- Floor of a benchtop blood analyzer of up to 25 kg, on four M4 feet at x ±137, y 56 and 315: 61 N each.
- Datum: centre plane, front plane, bench (x right, y back, z up). Underside at z 10.
- Front sheet, y 3.5: M4 holes at x -110 and 115, z 21. Rear sheet, y 334.5: x ±110, z 21.
- Upright wall: M4 threads at x 29.5, y 30, 170, 310. Right of it is the wet side; electrics and cooling air are left.
- Bottle box: M4 threads at (-46.5, 30), (-46.5, 175), (-134, 209.5), (-78, 209.5).
- Bottle door, left, from z 12.5 up: M4 bush at (-151, 180.5); its corner sweeps to y 193.6.
- Side panels, x ±159, hook on M3 studs at (150, 22), (-150, 214).
- Bottle tray over M4 heads at (-72, 50), (-72, 76). Drip tray, right: lifts 6 mm, slides out sideways.
- 2,000 a year.

The floor ties every upright sheet together, yet two of its sides must let things pass.

It is 1.5 mm galvanised steel, turret punched and bent. Front and rear edges turn up 17 mm to meet the upright sheets. M4 threads are cut in collars drawn from the sheet, which give 2.8 mm of thread without loose nuts.

- **Right edge:** only 7 mm high, so its top is at z 17. The drip tray, lifted 6 mm off the deck at z 11.5, passes 0.5 mm above it.
- **Left edge:** flat as far as y 192, so the door swings 1 mm above the deck. The 12 mm flange starts at y 196, 2.4 mm behind the sweep of the door's corner.
- **Air:** 32 slots of 30 x 4 mm, about 37 cm² in all, lie left of the wall. None lies on the wet side, where leaked liquid would run out through it.

CAD program (build123d, mm):

```python
"""Base."""

import math
from build123d import *

RIGHT, LEFT, BACK, FRONT, UP, DOWN = (1, 0, 0), (-1, 0, 0), (0, 1, 0), (0, -1, 0), (0, 0, 1), (0, 0, -1)
CUT = Mode.SUBTRACT
CLEAR = {2: 2.4, 2.5: 2.9, 3: 3.4, 4: 4.8}


def seats(way, *points):
    """Places for screws, nuts and fittings: +z points the way that the head faces."""
    return [Location(Plane(origin=p, z_dir=way)) for p in points]


HALF = 160
DEPTH = 337
FLOOR = 10
T, SKIN, COLLAR, GAP = 1.5, 1, 1.3, 0.5  # chassis sheet, panel sheet, height of a tapped collar, seams
SIDE = HALF - SKIN
DECK = FLOOR + T
FRAME_Y = 2
REAR_Y = DEPTH - SKIN
WALL = 41  # wet face of the partition
DOOR_Y = 190
PIVOT = (-151, 180.5)
BAY_WALL = -58
BAY_REAR = 198
ROOF = 293
FEET = seats(DOWN, *[(x, y, FLOOR) for x in (-137, 137) for y in (56, 315)])
WALL_FOOT = seats(DOWN, *[(WALL - 11.5, y, FLOOR) for y in (30, 170, 310)])
LINER_FOOT = seats(DOWN, *[(BAY_WALL + 11.5, y, FLOOR) for y in (30, 175)], *[(x, BAY_REAR + 11.5, FLOOR) for x in (-134, -78)])
FRONT_BASE, FRONT_WALL, FRONT_LINER = (seats(FRONT, *[(x, FRAME_Y, z) for x in xs for z in zs]) for xs, zs in (((-110, 115), (21,)), ((WALL - 11.5,), (60, 210, 380)), ((BAY_WALL + 11.5,), (60, 190))))
REAR_BASE, REAR_WALL = (seats(BACK, *[(x, REAR_Y, z) for x in xs for z in zs]) for xs, zs in (((-110, 110), (21,)), ((WALL - 11.5,), (60, 230, 370))))
TRAY_SCREWS = seats(UP, (-72, 50, DECK), (-72, 76, DECK))
PANEL_STUDS = seats(DOWN, (150, 22, DECK), (-150, 214, DECK))
BUSHES = seats(UP, (*PIVOT, DECK)) + seats(DOWN, (*PIVOT, ROOF))


def block(x0, x1, y0, y1, z0, z1, mode=Mode.ADD):
    with Locations(((x0 + x1) / 2, (y0 + y1) / 2, (z0 + z1) / 2)):
        Box(abs(x1 - x0), abs(y1 - y0), abs(z1 - z0), mode=mode)


def rod(d, z0, z1, places=(Pos(),), mode=Mode.ADD):
    with Locations(*[p * Pos(0, 0, (z0 + z1) / 2) for p in places]):
        Cylinder(d / 2, abs(z1 - z0), mode=mode)


def holes(places, d, depth=4):
    rod(d, -depth, 2, places, CUT)


def collars(places, m, under, t=T):
    """Tapped collars, drawn out of the sheet whose far face lies so far under the screws' heads."""
    high = COLLAR if m >= 3 else 1.1
    rod(m + t, -under - high, -under, places)
    rod(m, -under - high, -under + t, places, CUT)


def flange(a, b, out, up, leg, t=T, r=None):
    """A bend and its leg. a to b is the outside corner; the leg turns from the way out to the way up."""
    r, plane = r or t, Plane(a, out, Vector(out).cross(Vector(up)))
    with BuildSketch(plane) as section:
        with Locations((-r - t, r + t)):
            Circle(r + t)
            Circle(r, mode=CUT)
            Rectangle(r + t, r + t, align=(Align.MIN, Align.MAX), mode=Mode.INTERSECT)
        with Locations((0, r + t)):
            Rectangle(t, leg - r - t, align=(Align.MAX, Align.MIN))
    extrude(section.sketch, math.dist(a, b), dir=Vector(b) - Vector(a))


def slots(place, length, width, *grid):
    with BuildSketch(Plane(place)) as vents:
        with GridLocations(*grid):
            SlotOverall(length, width)
    extrude(vents.sketch, 3, both=True, mode=CUT)


y0, y1, edge = FRAME_Y + T, REAR_Y - T, SIDE - 2 * T
with BuildPart() as base:
    block(-edge, edge, y0 + 2 * T, y1 - 2 * T, FLOOR, DECK)
    block(GAP - SIDE, -edge, y0 + 2 * T, DOOR_Y + 2, FLOOR, DECK)
    flange((-140, y0, FLOOR), (edge, y0, FLOOR), FRONT, UP, 17)
    flange((-edge, y1, FLOOR), (edge, y1, FLOOR), BACK, UP, 17)
    flange((SIDE, y0 + 2 * T, FLOOR), (SIDE, y1 - 2 * T, FLOOR), RIGHT, UP, 7)  # low, for the drip tray to pass
    flange((-SIDE, DOOR_Y + 6, FLOOR), (-SIDE, y1 - 2 * T, FLOOR), LEFT, UP, 12)
    holes(WALL_FOOT + LINER_FOOT + BUSHES[:1], CLEAR[4])
    holes(PANEL_STUDS, 3)
    collars(FEET + TRAY_SCREWS, 4, T)
    collars(FRONT_BASE + REAR_BASE, 4, 2 * T)
    slots(Pos(-65, 255, FLOOR), 30, 4, 36, 9, 4, 8)

result = base.part
```
